- A bright, glossy cap for each side of a toy drone's camera pod. The one on the right hides two screws.
- Datum: centre of the flat cheek it sits on, z outwards. The cheek is 1.1 mm thick and flat out to radius 11.2.
- Cheek openings: two slots opposite each other, from radius 4.55 to 6.0 and 3.2 mm wide.
- The screw wells reach out to radius 9.6; the heads lie below the surface.
- It must stay on in a tumble from 1 m, go on by hand without tools or glue, and come off only for rare repairs.
- 200,000 a year.

Gloss comes straight from a polished mould, so this is coloured ABS, injection moulded, with no paint. At 21.8 mm across, the cap covers the screw wells with over 1 mm to spare and stays on the flat of the cheek. It rises 5.2 mm in a smooth curve with a 1 mm wall.

Two hooks, 3 mm wide, grow from the inside of the roof and pass through the slots. They are 0.9 mm deep in the slots and about 1.3 mm above them. Starting that high gives each about 4 mm of free length. To snap in, a hook bends by its 0.35 mm barb: 1.5 x 1.3 x 0.35 / 4² is about 4 % strain. That is a lot for ABS: bearable a few times, not for daily use.

The barbs are square, so a knock cannot cam them out. The price is that the cap has to be prised off and may break. They also need two small slides in the mould.

Solid hooks, 1.3 mm thick on a 1 mm roof, would leave two sink marks in the polished face, where a rib should be no thicker than about 0.6 mm. So each hook has a groove about 2 mm wide down the middle of its inner and outer faces, from tip to roof. That leaves an H with walls and web about 0.5 mm thick at the tip and 0.6 mm at the roof. The web keeps it stiff against a sideways knock; a gap right through would leave loose prongs that yield at about 1 N each. The strain is still about 4 %, as the H is as deep as a solid hook. The grooves leave four barbs 0.5 mm wide. At 1000 times gravity a cap of half a gram pulls with 5 N, which is 5 / (4 x 0.5 x 0.35) = 7 MPa on their ledges, and ABS bears about 40.

CAD program (build123d, mm):

```python
"""Side dome."""

from functools import cache
from math import radians, tan
from build123d import *

WALL = 1.0
DEEP_DRAFT = 0.6  # degrees, on the hooks
PLAY = 0.1  # a side, between mouldings
POD_WALL = 1.1
DOME_D, DOME_H, DOME_RIM = 21.8, 5.2, 1.4
HOOK_R = 6
HOOK_W = 3
HOOK_T = 0.9
HOOK_BARB = 0.35
HOOK_NOSE = 1.4
HOOK_ROOT = 3.7
HOOK_WEB, HOOK_GROOVE_W = (5.4, 5.9), 2.0  # at the tip: the web's inner and outer radius, and the width of the grooves beside it


def slope(angle):
    return tan(radians(angle))


@cache
def dome_body(inset=0.0):
    r, h = DOME_D / 2 - inset, DOME_H - inset
    with BuildPart() as body:
        with BuildSketch(Plane.XZ):
            with BuildLine():
                knee = (r - 0.7, DOME_RIM - inset / 2)
                TangentArc((0, h), knee, tangent=(1, 0))
                RadiusArc(knee, (r, 0), 2.5)
                Polyline((r, 0), (0, 0), (0, h))
            make_face()
        revolve(axis=Axis.Z)
    return body.part


@cache
def make_side_dome():
    end, lean = -POD_WALL - HOOK_NOSE, DOME_H * slope(DEEP_DRAFT)
    with BuildPart() as hook:
        with BuildSketch(Plane.XZ):
            crest, ledge = HOOK_R + HOOK_BARB, -POD_WALL - PLAY / 2
            Polygon((crest + lean, DOME_H), (crest, 0), (HOOK_R, 0), (HOOK_R, ledge), (crest, ledge), (crest, ledge - 0.3), (HOOK_R - 0.15, end),
                    (HOOK_R - HOOK_T, end), (HOOK_R - HOOK_T, 0), (HOOK_R - HOOK_T - lean, DOME_H), align=None)
        extrude(amount=HOOK_W, both=True)
        with BuildSketch(Plane.YZ):
            Polygon((-HOOK_W / 2 + lean / 2, end), (HOOK_W / 2 - lean / 2, end), (HOOK_W / 2 + lean, DOME_H), (-HOOK_W / 2 - lean, DOME_H), align=None)
        extrude(amount=DOME_D, mode=Mode.INTERSECT)
        split(bisect_by=Plane.XY.offset(HOOK_ROOT), keep=Keep.BOTTOM)
        with BuildSketch(Plane.XY.offset(end)):  # two grooves leave an H, too thin at the roof to sink its gloss
            for r, side in zip(HOOK_WEB, (Align.MAX, Align.MIN)):
                with Locations((r, 0)):
                    Rectangle(HOOK_T, HOOK_GROOVE_W, align=(side, Align.CENTER))
        extrude(amount=DOME_H - end, taper=DEEP_DRAFT, mode=Mode.SUBTRACT)
    with BuildPart() as dome:
        add(dome_body())
        add(dome_body(WALL), mode=Mode.SUBTRACT)
        with PolarLocations(0, 2):
            add(hook.part)
    return dome.part


result = make_side_dome()
```
